Six belt slides in our machine each need a block that presses the belt's two ends onto a toothed plate and ties them to the moving carriage. One design must serve all, so 1,200 a year.

Datum: x = 0 at the joint of the belt's ends, y = 0 on the belt's back, z = 0 on the wall that the block travels along. The belt lies from z 8.5 to 23.5. The toothed plate behind it is 31 mm long, with M3 threads at x ±9, z 5.5 and 26.5. The same screws hold a thin sensor flag on the block's other side. The carriage's face is at z 38, and its M3 screws enter at x ±4, y 4. On vertical slides that face begins at x -10, toward the upper end, and covers the rest of the block.

The belt pulls with up to 174 N, when the brake of a vertical slide closes. On vertical slides the block's end also meets a rubber bumper, 6 mm high on the wall, with 0.2 J.

A plain rectangular block does all of this, so I mill it from 6061-T6 bar: 28 mm long, 8 mm thick, from z 2 to 38. It clears the wall by 2 mm and still overlaps the 6 mm bumper by 4.

Four 3.4 mm holes take the clamping screws. They pass above and below the belt, 1.3 mm clear of its edges, so the belt is pressed over its full width and not pierced.

The carriage's two M3 threads run 7.5 mm down from the top. In 8 mm of thickness they keep 2.5 mm of wall on each side.

The belt pulls 22 mm below the carriage's face, so 174 N tips the block with 3.8 N m. On a vertical slide it tips about the carriage's edge at x -10, which is 6 and 14 mm from the two screws. That puts about 230 N on the more loaded M3 screw, which is little.

The part in build123d (millimetres):

```python
"""Clamp block."""

import math
from build123d import *

PITCH = {3: 0.5, 4: 0.7, 5: 0.8, 6: 1, 8: 1.25, 10: 1.5}
CLEARANCE = {3: 3.4, 4: 4.5, 5: 5.5, 6: 6.6, 8: 9}
COUNTERBORE = {3: 6.5, 4: 7.5, 5: 9.5, 8: 14}
TAP_DRILL = {3: 2.5, 4: 3.3, 5: 4.2, 6: 5, 8: 6.8, 10: 8.5}
SINK_D = 9  # ISO 10642 M4
X, Y, Z = Vector(1, 0, 0), Vector(0, 1, 0), Vector(0, 0, 1)
CUT = Mode.SUBTRACT
TEETH = 24
BELT_PITCH = 3
BELT_Z = 16
PITCH_R = TEETH * BELT_PITCH / math.tau
BACK_R = PITCH_R + 0.8
CLAMP_L = 28
CLAMP_T = 8
CLAMP_LOW = 2
CLAMP_H = 38
CLAMP_SCREWS = [(x, BELT_Z + z) for x in (-9, 9) for z in (-10.5, 10.5)]
CLAMP_FIXINGS = [(x, BACK_R + CLAMP_T / 2) for x in (-4, 4)]


def either(half):
    return -half, half


def facing(point, way):
    """A place at a point, with its z along a way."""
    way = Vector(way)
    return Plane(point, x_dir=Y if abs(way.X) > 0.9 else X, z_dir=way).location


def block(x, y, z, mode=Mode.ADD):
    with Locations((sum(x) / 2, sum(y) / 2, sum(z) / 2)):
        Box(abs(x[1] - x[0]), abs(y[1] - y[0]), abs(z[1] - z[0]), mode=mode)


def bosses(points, way, d, length, mode=Mode.ADD):
    with Locations(*[facing(p, way) for p in points]):
        Cylinder(d / 2, length, align=(Align.CENTER, Align.CENTER, Align.MIN), mode=mode)


def holes(points, way, d, depth):
    bosses(points, way, d, depth, CUT)


def lead_in(points, way, d, size=0.5):
    with Locations(*[facing(p, way) for p in points]):
        Cone(d / 2 + size, d / 2, size, align=(Align.CENTER, Align.CENTER, Align.MIN), mode=CUT)


def tapped(points, way, m, depth, blind=False):
    holes(points, way, m, depth)
    if blind:
        holes(points, way, TAP_DRILL[m], depth + 3 * PITCH[m])


def clearance(points, way, m, depth, counterbore=0, countersunk=False):
    holes(points, way, CLEARANCE[m], depth)
    if counterbore:
        holes(points, way, COUNTERBORE[m], counterbore)
    if countersunk:
        lead_in(points, way, CLEARANCE[m], (SINK_D - CLEARANCE[m]) / 2)


with BuildPart() as clamp:
    block(either(CLAMP_L / 2), (0, CLAMP_T), (CLAMP_LOW, CLAMP_H))
    clearance([(x, 0, z) for x, z in CLAMP_SCREWS], Y, 3, CLAMP_T)
    tapped([(x, CLAMP_T / 2, CLAMP_H) for x, _ in CLAMP_FIXINGS], -Z, 3, 7.5, blind=True)

result = clamp.part
```
